The wire spool of a welding robot hangs behind and above a steel post on the elbow. Design the arm between post and spool hub.

Coordinates are from the elbow's axis, x to the rear, z up.
- Post: flat face, x 166 to 232, top edge at z 380, M8 threads at x 178 and 220, z 349 and 365.
- Spool axis: (285, 507). The hub takes three M8 bolts on a 68 mm circle, at 100, 220 and 340 degrees from x. It bears on the arm through a round spacer, 86 mm across, on the same side as the post.
- Load: the full spool at twice its weight, 310 N down, and 310 N sideways along its axis as the robot swings. Both act 74 mm from the face that the arm shares with post and spacer.

Workshop air with spatter. 300 a year.

Post and spacer meet the arm on one plane, so a flat plate reaches from one to the other with no bend or weld. It is laser-cut from 8 mm S235 and powder coated.

The thickness comes from the side load. Where the arm leaves the post it is about 64 mm wide, a section of 64 × 8²/6 = 683 mm³. The swing gives 310 N × 139 mm, or 63 MPa. The spool's weight, 78 mm off the plate's middle, adds at most 35 MPa. Together that is about 100 MPa, against a yield of 235. A 6 mm plate would reach about 175 MPa and bend 2.4 times as far.

The eye has a radius of 45 mm, which backs the whole 86 mm spacer. Hollow corners of 20 and 15 mm lead into the slanting neck. All seven fixing holes are 9 mm. Three holes of 8 mm and three of 6 mm lie between the hub's bolts.

CAD program (CadQuery, mm):

```python
"""Spool arm, drawn lying flat: y here is the brief's z, and z is the thickness, from the face that meets post and spacer."""

import math
import cadquery as cq

CLEAR = {2.5: 2.9, 3: 3.4, 4: 4.5, 5: 5.5, 6: 6.6, 8: 9, 10: 11, 12: 14}  # clearance holes


def polar(r, angles, centre=(0, 0)):
    return [(centre[0] + r * math.cos(math.radians(a)), centre[1] + r * math.sin(math.radians(a))) for a in angles]


def ring(pcd, count, start=0, centre=(0, 0)):
    return polar(pcd / 2, [start + 360 * k / count for k in range(count)], centre)


def grid(across, along):
    return [(a, b) for a in across for b in along]


def outline(circles):
    """The closed outline that runs round the circles; a negative radius makes a hollow corner."""
    following = circles[1:] + circles[:1]
    runs = [math.atan2(q[1] - p[1], q[0] - p[0]) - math.acos((p[2] - q[2]) / math.dist(p[:2], q[:2])) for p, q in zip(circles, following)]

    def on(c, t):
        return (c[0] + c[2] * math.cos(t), c[1] + c[2] * math.sin(t))

    wire = cq.Workplane("XY").moveTo(*on(circles[0], runs[-1]))
    for k, c in enumerate(circles):
        come, go = runs[k - 1], runs[k]
        turn = (go - come) % math.tau if c[2] > 0 else -((come - go) % math.tau)
        wire = wire.threePointArc(on(c, come + turn / 2), on(c, go)).lineTo(*on(following[k], go))
    return wire.close()


POST_SCREWS = grid((178, 220), (349, 365))
SPOOL_AXIS, SPOOL_ARM_T = (285, 507), 8
SPOOL_BOLTS = ring(68, 3, 100, SPOOL_AXIS)

spare = ring(68, 3, 40, SPOOL_AXIS)

result = (
    outline([(226, 344, 6), (253, 366, -20), (315, 453, -15), (*SPOOL_AXIS, 45), (188, 376, 22), (172, 344, 6)])
    .extrude(SPOOL_ARM_T)
    .pushPoints(POST_SCREWS + SPOOL_BOLTS)
    .circle(CLEAR[8] / 2)
    .cutThruAll()
    .pushPoints(spare)
    .circle(8 / 2)
    .cutThruAll()
    .pushPoints(ring(40, 3, 40, SPOOL_AXIS))
    .circle(6 / 2)
    .cutThruAll()
)
```
